A small sealed camera looks out of the front plate of a sewer robot, and its lens crown stands 0.6 mm proud. We want a surround that takes the scrapes instead. All sizes are in mm, from the camera's axis and the plate's front face.

- Camera: 7.94 across, its body flush with the plate. The lens is 4 across and sees a cone of 70 degrees, which must stay clear.
- Plate: a counterbore 11 across and 2 deep round the camera.
- Neighbours: the edge of a loudspeaker 10 below the axis, and two screw wells whose edges come within 8 of it.
- It may stand up to 2 proud of the plate.
- Sewage, grit and brushes; it will be wiped often.
- Ten a year.

Grit and wiping would soon wear a coating through, so I choose bare stainless steel 316. The piece is turned from bar and parted off, and its mouth is bored afterwards.

A spigot of 10.96 mm fills the counterbore for its full 2 mm depth. That centres the bezel and gives an adhesive enough area, so it needs no screws. The bore is 8 mm and slips over the camera.

The flange is 14 mm across, which stays 1 mm clear of the screw wells, and stands 1.5 mm proud. That is 0.9 mm higher than the lens, so a flat surface touches steel first.

The mouth opens at 45 degrees to 10 mm. A ray at 35 degrees from the lens's edge is 2 + 0.9 × 0.70 = 2.6 mm from the axis at the rim, well inside the 5 mm there. The outer edge is chamfered 0.5 mm.

The model, in build123d:

```python
"""Lens bezel."""

from build123d import *

CAMERA_D = 8
BEZEL_D = 14


def outline(*points):
    """A polygon through (u, v) or, with a rounded corner, (u, v, radius)."""
    face = Face(Wire.make_polygon([p[:2] for p in points]))
    for u, v, r in (p for p in points if len(p) == 3):
        face = face.fillet_2d(r, [face.vertices().sort_by_distance((u, v, 0))[0]])
    return face


def turned(*points, mode=Mode.ADD):
    """Revolves a section of (radius, z) corners about z."""
    revolve(Plane.XZ * outline(*points), Axis.Z, mode=mode)


r, spigot = BEZEL_D / 2, (BEZEL_D - 3) / 2 - 0.02
with BuildPart() as bezel:
    turned((CAMERA_D / 2, -2), (spigot, -2), (spigot, 0), (r, 0), (r, 1), (r - 0.5, 1.5), (5, 1.5), (CAMERA_D / 2, 0.5))

result = bezel.part
```
